We need the endless track for an indoor robot of 567 g that runs on two of them, on hard floors and short carpet.
- Two wheels, axles 74 mm apart at a fixed distance, with no tensioner. The track seats at radius 13.2 mm between flanges 28.3 mm apart and 14.5 mm in radius.
- Each wheel has twelve grooves across its rim, 1.35 mm deep, at least 2.9 mm long at the mouth and 1.8 mm at the bottom.
- The axles should ride 16 to 17.5 mm above the floor.
- A fixed skid lies over the lower run, its face 11.7 mm below the axle line; it should touch only when a cable lifts the track.
- The drive pulls with up to 8 N at stall. The track must also slide sideways when the robot turns.
- It is put on by hand, and can be replaced.
- 200,000 a year.

With fixed axles the rubber has to be its own tensioner. The loop is moulded 2% short. Its band of 28 × 1.9 mm, in natural rubber of 60 Shore A (modulus about 3.7 MPa), then pulls with 53 × 3.7 × 0.02 = 4 N a run. Compression moulding makes it in one piece, without a joint to tear.

Lugs carry the drive, so grip does not rest on friction. Twelve grooves put six lugs round each wheel, and ten fit along each straight run: 32 in all. They are 1 mm high and 20 mm wide, slightly smaller than the grooves, and their tips pass the skid with 0.5 mm to spare.

Outside, 32 bars of 21 mm width sit between the lugs. They stand 1.7 mm high and put the axles about 16.8 mm above the floor. One long edge of each bar's top has a notch 0.4 mm deep at its middle. The band's outer edges are rounded by 0.7 mm.

CAD program (build123d, mm):

```python
"""Track. An endless band with tread bars outside and driving lugs inside, drawn at its free length; z is across it."""

from build123d import *

SLIP = 0.1  # taken off each side and the tip of a lug, for play in its groove
AXLE_Y, AXLE_Z = 37, 16.5
TRACK_W = 28
TRACK_T = 1.9
WHEEL_R = 13.2
STRETCH = 1.02  # of the track on its wheels, which pulls each run with about 4 N
TRACK_Y, TRACK_IN = AXLE_Y / STRETCH, (WHEEL_R + TRACK_T / 2) / STRETCH - TRACK_T / 2
BAR_W, BAR_L, WHEEL_TEETH, STRAIGHT_BARS = 21, 5.6, 12, 10
LUG_W, LUG_H, LUG_L = 20, 1.1, (2.6, 1.6)


def block(x, y, z):
    """The box between three pairs of coordinates."""
    return Solid.make_box(*(abs(b - a) for a, b in (x, y, z)), Plane((min(x), min(y), min(z))))


def lug(r, play):
    """The section of a lug inside the track, where that lies at radius r about the origin."""
    root, tip = (length / 2 + play for length in LUG_L)
    return [(r + 0.5, -root - 0.2), (r + 0.5, root + 0.2), (r - LUG_H - play, tip), (r - LUG_H - play, -tip)]


def track_stations(offset):
    """Places round the track, one to each pitch, with x pointing outward."""
    pitch, per_end = 2 * TRACK_Y / STRAIGHT_BARS, WHEEL_TEETH // 2
    half = [Pos(TRACK_Y, 0) * Rot(0, 0, (k + offset) * 180 / per_end - 90) for k in range(per_end)]
    half += [Pos(TRACK_Y - (k + offset) * pitch, 0) * Rot(0, 0, 90) for k in range(STRAIGHT_BARS)]
    return half + [Rot(0, 0, 180) * place for place in half]


band = TRACK_IN + TRACK_T
with BuildPart() as track:
    with BuildSketch():
        SlotCenterToCenter(2 * TRACK_Y, 2 * band)
        SlotCenterToCenter(2 * TRACK_Y, 2 * TRACK_IN, mode=Mode.SUBTRACT)
    extrude(amount=TRACK_W / 2, both=True)
    fillet([e for e in track.edges().filter_by(Plane.XY) if max(abs((e @ 0.5).Y), abs((e @ 0.5).X) - TRACK_Y) > band - 0.1], 0.7)
    with BuildSketch():
        with Locations(*track_stations(0)):
            Polygon(*lug(TRACK_IN, -SLIP), align=None)
    extrude(amount=LUG_W / 2, both=True)
    ends = [(band - 0.5, BAR_L + 0.3, BAR_W + 0.4), (AXLE_Z, BAR_L - 1, BAR_W - 1.4)]
    bar = Solid.make_loft([Wire.make_rect(long, wide, Plane.YZ.offset(r)) for r, long, wide in ends], ruled=True)
    with Locations(*track_stations(0.5)):
        add(bar - block((AXLE_Z - 0.4, AXLE_Z + 1), (0.8, BAR_L), (-BAR_W / 4, BAR_W / 4)))

result = track.part
```
